This gear turns a rotary table once for every 72 turns of its worm. The worm is steel, one right-hand start, module 1, 20 degrees, with 13 mm pitch and 15 mm outside diameter. Its axis lies 42.61 mm from the table's.

The gear hangs under a spindle flange. Take that flange's underside as the datum: the worm's axis is 4 mm below it and a fixed plate 8.5 mm below. Fixed screw heads stand 38.4 mm from the table's axis, and the worm's fixed carrier, cut away to let the gear in, 38.2 mm. The spindle's spigot is 53.98 mm. Four M3 screws come down through the flange at radius 30.5 mm, every 90 degrees, and reach 7 mm below it.

Torque is 8 N m in normal use and 27 N m at the most, in both directions, greased. Lost motion should stay near 200 arc-seconds. 300 a year.

Sliding against a steel worm calls for bronze, here phosphor bronze cut from tube.

A plain spur rim would touch the worm at little more than a point. This one is throated: rim and teeth wrap round the worm, so contact runs across the whole flank. The hob is a copy of the worm, enlarged for tip clearance and fed straight in. Hobbing on the finished 54 mm bore keeps the teeth true to the bore. The spigot leaves 0.02 mm of play in it, so the gear is clocked true within 0.01 mm before its screws are tightened.

The 8 mm width is centred on the worm and stays 0.5 mm above the plate below. The 75.6 mm outside clears the screw heads by 0.6 mm and the worm's carrier by 0.4 mm. The tooth gaps are cut 0.04 mm wide of the worm's thread.

Four M3 threads go right through, with 2.8 mm of bronze between them and the tooth roots. At 27 N m each screw joint carries 27 / 0.0305 / 4 = 221 N, held by friction under the flange.

The part in build123d (millimetres):

```python
"""Worm wheel. Throated: rim and teeth wrap round the worm, which bears along a line right across each flank.
z = 0 is the lower face; the flange's underside lies on the upper one, at z = 8."""

import math
from collections import namedtuple
from build123d import *

def polar(radius, angles):
    return [(radius * math.cos(math.radians(a)), radius * math.sin(math.radians(a))) for a in angles]


def ring_profile(bore, outside, height, edge):
    """Turned profiles list their corners as (radius, height), or (radius, height, chamfer)."""
    return [(bore / 2, 0, edge), (outside / 2, 0, edge), (outside / 2, height, edge), (bore / 2, height, edge)]


Thread = namedtuple("Thread", "d pitch core clear")
M3 = Thread(3, 0.5, 2.5, 3.4)
EDGE = 0.3  # broken edges
TEETH = 72
MODULE = 1
PRESSURE_ANGLE = 20
WORM_PITCH_D = 13
BACKLASH = 0.04
FLANK_SLOPE = math.tan(math.radians(PRESSURE_ANGLE))
LEAD_ANGLE = math.degrees(math.asin(MODULE / WORM_PITCH_D))
WORM_LEAD = math.pi * MODULE / math.cos(math.radians(LEAD_ANGLE))
WHEEL_PITCH_D = TEETH * WORM_LEAD / math.pi
TOOTH_DEPTH = 2.25 * MODULE
WORM_X = (WHEEL_PITCH_D + WORM_PITCH_D) / 2
THROAT_R = WORM_PITCH_D / 2 - MODULE  # about the worm's axis
HOB_R = THROAT_R + TOOTH_DEPTH  # the hob is a copy of the worm, larger by the tip clearance
WHEEL_D = 75.6  # over the horns on each side of the throat
WHEEL_W = 8
WHEEL_BORE = 54
WHEEL_PROFILE = ring_profile(WHEEL_BORE, WHEEL_D, WHEEL_W, EDGE)
WHEEL_SCREWS = polar(30.5, range(0, 360, 90))


def chamfered(profile):
    """The points of a profile; a corner (a, b, c) is chamfered by c."""
    points = []
    for k, corner in enumerate(profile):
        if len(corner) == 2:
            points.append(corner)
            continue
        for other in (profile[k - 1], profile[(k + 1) % len(profile)]):
            share = corner[2] / math.dist(corner[:2], other[:2])
            points.append(tuple(a + (b - a) * share for a, b in zip(corner[:2], other)))
    return points


def face_at(z, up=1):
    """A level face that looks up or down, with the piece's own x."""
    return Plane((0, 0, z), (1, 0, 0), (0, 0, up))


def wheel_flank(height, reach, side):
    """The point of a wheel's flank that the hob cuts at this height over its axis and this far out toward the wheel."""
    radius, rise = math.hypot(reach, height), WORM_LEAD / math.tau
    along = side * (WORM_LEAD / 4 + BACKLASH / 2 - (radius - WORM_PITCH_D / 2) * FLANK_SLOPE) + rise * math.atan2(height, reach)
    slope = side * FLANK_SLOPE * reach / radius + rise * height / radius**2
    touch = (reach - WORM_PITCH_D / 2) / slope
    angle = math.atan2(touch, WORM_X - reach) + 2 * (along - touch) / WHEEL_PITCH_D
    return polar(math.hypot(touch, WORM_X - reach), (math.degrees(angle),))[0]


mouth = WORM_X - WHEEL_D / 2 - 0.1
with BuildPart() as gap:
    for k in range(-3, 4):
        height = k * WHEEL_W / 6
        deepest = math.sqrt(HOB_R**2 - height**2)
        flanks = [[wheel_flank(height, reach, side) for reach in (mouth, (mouth + deepest) / 2, deepest)] for side in (-1, 1)]
        root = (Vector(flanks[0][-1]) + Vector(flanks[1][-1])).normalized() * (WORM_X - deepest - 0.02)
        with BuildSketch(face_at(WHEEL_W / 2 + height)):
            with BuildLine():
                for flank in flanks:
                    ThreePointArc(*flank)
                Line(flanks[0][0], flanks[1][0])
                ThreePointArc(flanks[0][-1], root, flanks[1][-1])
            make_face()
    loft()
with BuildPart() as wheel:
    with BuildSketch(Plane.XZ):
        Polygon(*chamfered(WHEEL_PROFILE), align=None)
        with Locations((WORM_X, WHEEL_W / 2)):
            Circle(THROAT_R, mode=Mode.SUBTRACT)
    revolve(axis=Axis.Z)
    with Locations(*WHEEL_SCREWS):
        Hole(M3.d / 2)
    with PolarLocations(0, TEETH, 180 / TEETH):
        add(gap.part, mode=Mode.SUBTRACT)

result = wheel.part
```
